Two AA cells power the lamp of a small instrument. They lie side by side in a tray that hangs, mouth down, under the deck of a hollow base. Datum: middle of the tray's face on the deck; y along the cells.
- Cells up to 14.5 mm diameter and 50.5 mm long, changed by children's fingers.
- Between deck and bottom cover there is 15.8 mm.
- The base wall rounds the two +x corners: stay inside an arc of 57.5 mm radius about (-6, -26) for the +y corner, mirrored for the other.
- M2.5 screws into the deck at (0, ±10).
- Sprung contacts, 6 mm wide, fold over the end walls in line with each cell and are held by 2 mm rivets 3.5 mm from the deck. They need 2.3 mm of the inside length.
- Two leads leave through a grommet with a 6.5 mm flange at (-15, 0).
- Dry indoor use; 20,000 a year.

ABS, injection moulded: it insulates, and one shot forms walls, notches and screw holes.

The inside is 29.4 mm wide at the floor, just two 14.5 mm cells at 14.9 mm pitch, and 52.8 mm long, which leaves the contacts their 2.3 mm. The tray is 14.8 mm high. The cells stand slightly proud of its mouth, and the cover keeps them in.

Outer corners have a 3.8 mm radius, because a square corner would hit the base's rounded wall. Walls run from 1.5 mm at the floor to about 1.25 mm at the mouth, with half a degree of draft on each side.

Notches 1.2 mm deep and 6.3 mm wide take the folded contacts and keep them from turning on their single rivets. Both long sides are cut down in the middle to 6 mm from the deck, so that a finger can lift a cell. A 9 mm wide slot in floor and side clears the grommet and the leads. Only the rivet holes need slides in the mould.

CAD program (CadQuery, mm):

```python
"""Battery tray. Floor on z = 0; it hangs under the deck, mouth down."""

import math

import cadquery as cq

LEAD_AT = (-6.6, 0)
LEAD_SLOT = 9
GROMMET_D = 6.5
CELL_PITCH = 14.9
TRAY_X, TRAY_W, TRAY_L, TRAY_H, TRAY_WALL, TRAY_FLOOR = 8.4, 32.4, 55.8, 14.8, 1.3, 1
TRAY_SCREW_Y, TRAY_NOTCH, FINGER_W, FINGER_Z = 10, 1.2, 18, 6
TERMINAL_W = 6
FOLD_Z = TRAY_H - TRAY_NOTCH
RIVET_Z = 3.5
RIVET_HOLE = 2.1


def rounded(width, length, radius):
    """A rectangle with rounded corners, centred."""
    return cq.Sketch().rect(width, length).vertices().fillet(radius)


tray = cq.Workplane("XY").placeSketch(rounded(TRAY_W, TRAY_L, 3.8)).extrude(TRAY_H, taper=0.5)
pocket = (
    cq.Workplane("XY", origin=(0, 0, TRAY_FLOOR))
    .placeSketch(rounded(TRAY_W - 2 * TRAY_WALL - 0.4, TRAY_L - 2 * TRAY_WALL - 0.4, 2.3))
    .extrude(TRAY_H, taper=-0.5)
)
tray = tray.cut(pocket).faces("<Z[1]").edges().fillet(0.4)

notches = (
    cq.Workplane("XY", origin=(0, 0, FOLD_Z))
    .rarray(CELL_PITCH, 1, 2, 1)
    .rect(TERMINAL_W + 0.3, 2 * TRAY_L)
    .extrude(TRAY_H)
)

# a finger lifts the cells out here
finger_foot = FINGER_W / 2 - TRAY_H * math.tan(math.radians(100 - 90))
finger = (
    cq.Workplane("YZ")
    .polyline([
        (-finger_foot, FINGER_Z),
        (finger_foot, FINGER_Z),
        (FINGER_W / 2, FINGER_Z + TRAY_H),
        (-FINGER_W / 2, FINGER_Z + TRAY_H),
    ])
    .close()
    .extrude(TRAY_W, both=True)
)

# way for the leads
lead_x = LEAD_AT[0] - TRAY_X + GROMMET_D / 2 + 0.3 - LEAD_SLOT / 2
leads = (
    cq.Workplane("XY", origin=(lead_x, 0, 0))
    .placeSketch(rounded(LEAD_SLOT, LEAD_SLOT, 1))
    .extrude(TRAY_H, taper=-1)
)

screws = (
    cq.Workplane("XY")
    .pushPoints([(0, -TRAY_SCREW_Y), (0, TRAY_SCREW_Y)])
    .circle(2.9 / 2)
    .extrude(TRAY_FLOOR)
)
rivets = (
    cq.Workplane("XZ")
    .pushPoints([(-CELL_PITCH / 2, RIVET_Z), (CELL_PITCH / 2, RIVET_Z)])
    .circle(RIVET_HOLE / 2)
    .extrude(TRAY_L / 2, both=True)
)

result = tray.cut(notches).cut(finger).cut(leads).cut(screws).cut(rivets)
```
